A robot's turning column is stopped by a finger that strikes this piece and pushes it along a fixed 25 mm rod, 40 mm either way, until a crash buffer meets one of two ears 170 mm apart. It carries both buffers, one on each side: rings of 30 mm bore, 35 mm outside and 35 mm long, pressed on and backed by a face. From the rod's axis, the 16 mm wide finger hangs down to 21 mm above, the finger's foot passes at 37.5 mm above, a wall stands 18.2 mm behind and a floor lies 25 mm below. The finger is flat-sided and swings about the column's axis, 250 mm behind the rod. A crash brings 36 kN from either side. 800 are needed a year.

The ears and buffers set the length. Half of 170, less 35 of buffer and 40 of travel, leaves 10 mm, so the body is 20 mm thick along the rod. A hub of 30 mm diameter and 10 mm length on each side takes a buffer and stretches the reamed 25 mm bore to 40 mm, which guides the slider against tipping.

The finger strikes a tooth that rises to 35.5 mm, 2 mm under the finger's foot. Contact runs from 21 to 35.5 mm, so its middle is about 10 mm above the tooth's root at 18 mm. With a root of 32 × 14 mm, 36,000 × 10.25 / (32 × 14² / 6) = 353 MPa in bending. The finger stands about 5° askew when a buffer meets its ear, so it bears on the tooth's outer edge, 14 mm from the middle, and twists the root too: 36,000 × 14 / (0.25 × 32 × 14²) = 321 MPa in shear. Together that is √(353² + 3 × 321²) = 659 MPa. Mild steel would yield, and so would 42CrMo4 tempered to the usual 650 MPa. The piece is therefore milled from 42CrMo4 that is quenched and tempered to a yield of at least 900 MPa. The body is 36 mm square across the rod and clears the wall by 0.2 mm. It is blackened, which leaves the fits as cut.

The part in CadQuery (millimetres):

```python
"""Stop slider."""

import cadquery as cq

LEAD = 0.5  # lead-in chamfers

STOP_ROD = 25
SLIDER, SLIDER_BODY, SLIDER_LONG, SLIDER_HUB, SLIDER_TOOTH = 36, 20, 40, 30, (32, 14, 35.5)

body = cq.Workplane("XY").box(SLIDER, SLIDER_BODY, SLIDER)

tooth = (
    cq.Workplane("XY")
    .rect(*SLIDER_TOOTH[:2])
    .extrude(SLIDER_TOOTH[2])
    .edges("|Z")
    .fillet(2)
)

hub = (
    cq.Workplane("XZ")
    .circle(SLIDER_HUB / 2)
    .extrude(SLIDER_LONG / 2, both=True)
    .faces("<Y or >Y")
    .edges()
    .chamfer(LEAD)
)

rod_bore = cq.Workplane("XZ").circle(STOP_ROD / 2).extrude(SLIDER_LONG, both=True)

result = body.union(tooth).union(hub).cut(rod_bore)
```
